We need a friction washer, two to each brake, 3,600 a year. The pair grips a loose steel catch disc and must turn with the motor shaft, so that the disc slips between them when it is caught at speed. The shaft is Ø24 with one flat 11.4 mm from its axis. Between a Ø34 face that turns with the shaft and a circlip there are 4.43 mm along the shaft. They hold the two washers, the 1.21 mm disc and a wave spring that gives up to 145 N at 1.40 mm. The disc's teeth begin at Ø33, and the washers must stay inside that. Slip torque is 1.4 N m at most, about 0.6 N m of it on each washer. It runs dry, and slips only in emergency stops.

Dry sliding on steel calls for a metal that does not seize, so I choose phosphor bronze, hard-rolled so that the flat's edge stands up. The outline is flat and simple, and a laser cuts it from strip without a tool.

The stack leaves 4.43 − 1.21 − 1.40 = 1.82 mm for two washers, so each is 0.91 mm thick. That matters, because the spring's height sets its force and so the slip torque.

The outside is Ø32, just inside the teeth. With a Ø24.2 bore the face has 344 mm², and 145 N presses it at only 0.42 MPa.

The bore is D-shaped, with its flat 11.5 mm from the centre, 0.1 mm clear of the shaft's. One washer's share of the slip torque, 0.6 N m, at about 3.7 mm from the flat's middle puts some 160 N on its edge.

The model, in FreeCAD:

```python
"""Brake washer. One on each face of the catch disc, keyed to the shaft's flat."""

import FreeCAD as App
import Part
from FreeCAD import Vector

JOURNAL = 24
SHAFT_FLAT = 0.6
DISC_PLAY = 0.2
WASHER_D = 32
BRAKE_WASHER = 0.91


def flatted_bore(play):
    flat = JOURNAL / 2 - SHAFT_FLAT + max(play / 2, 0.03)
    bore = Part.makeCylinder((JOURNAL + play) / 2, BRAKE_WASHER)
    keep = Part.makeBox(JOURNAL + flat, 2 * JOURNAL, BRAKE_WASHER, Vector(-JOURNAL, -JOURNAL, 0))
    return bore.common(keep)


piece = Part.makeCylinder(WASHER_D / 2, BRAKE_WASHER)
piece = piece.cut(flatted_bore(DISC_PLAY))

result = piece
Part.show(result)
```
